- Clamps a stack of three lenses into its cell, once, at assembly.
- Datum: the cell's front face. Inside it, an M38 x 0.75 female thread runs 3.8 mm deep, with a relief to 5 mm.
- The front lens is 37 mm across. It is to be touched 4.5 mm behind the datum, on a circle 35 mm across, and all light inside that circle must pass.
- Its convex front, 44 mm radius, bulges 3.6 mm forward from that circle and must be safe from tools.
- Another part of the telescope stands 1 mm ahead of the datum.
- Rim thicknesses scatter by a few hundredths of a millimetre.
- No stray reflections; -20 to +40 °C.
- 1,500 a year.

A threaded ring takes up the scatter in the stack, because it is simply screwed down until it meets the glass. Its bore is 35 mm, the clear diameter, so the inner edge touches the lens just where it should and blocks no light.

The ring is 4 mm long. The lens bulges 3.6 mm, so its top stays about 0.4 mm behind the ring's front face. That face lies 0.5 mm inside the cell and cannot meet the part ahead.

Chamfers of 0.5 mm at both ends start the thread. About 2.8 mm of it engages, which is 2.8/0.75 = 3.7 turns.

Two slots across the front face, 2.5 mm wide and 1 mm deep, suit a stock cutter. They need a two-bladed spanner: a straight bar would reach the glass in the middle.

Aluminium 6061-T6 matches the cell's expansion. The ring is turned, slotted and black anodised against reflections.

CAD program (CadQuery, mm):

```python
"""Reducer retainer. Its slotted front face is at z = 0, 0.5 mm behind the cell's front face; z runs toward the lens."""

import cadquery as cq

LEAD_IN = 0.5
REDUCER_CLEAR = 35
RETAINER_L, SPANNER_W, SPANNER_DEPTH = 4, 2.5, 1

d = 38
clear = REDUCER_CLEAR

retainer = (
    cq.Workplane("XY")
    .circle(d / 2)
    .extrude(RETAINER_L)
    .edges("%CIRCLE")
    .chamfer(LEAD_IN)
    .faces(">Z")
    .workplane()
    .hole(clear)
    .cut(cq.Workplane("XY").box(2 * d, SPANNER_W, 2 * SPANNER_DEPTH))
)

result = retainer
```
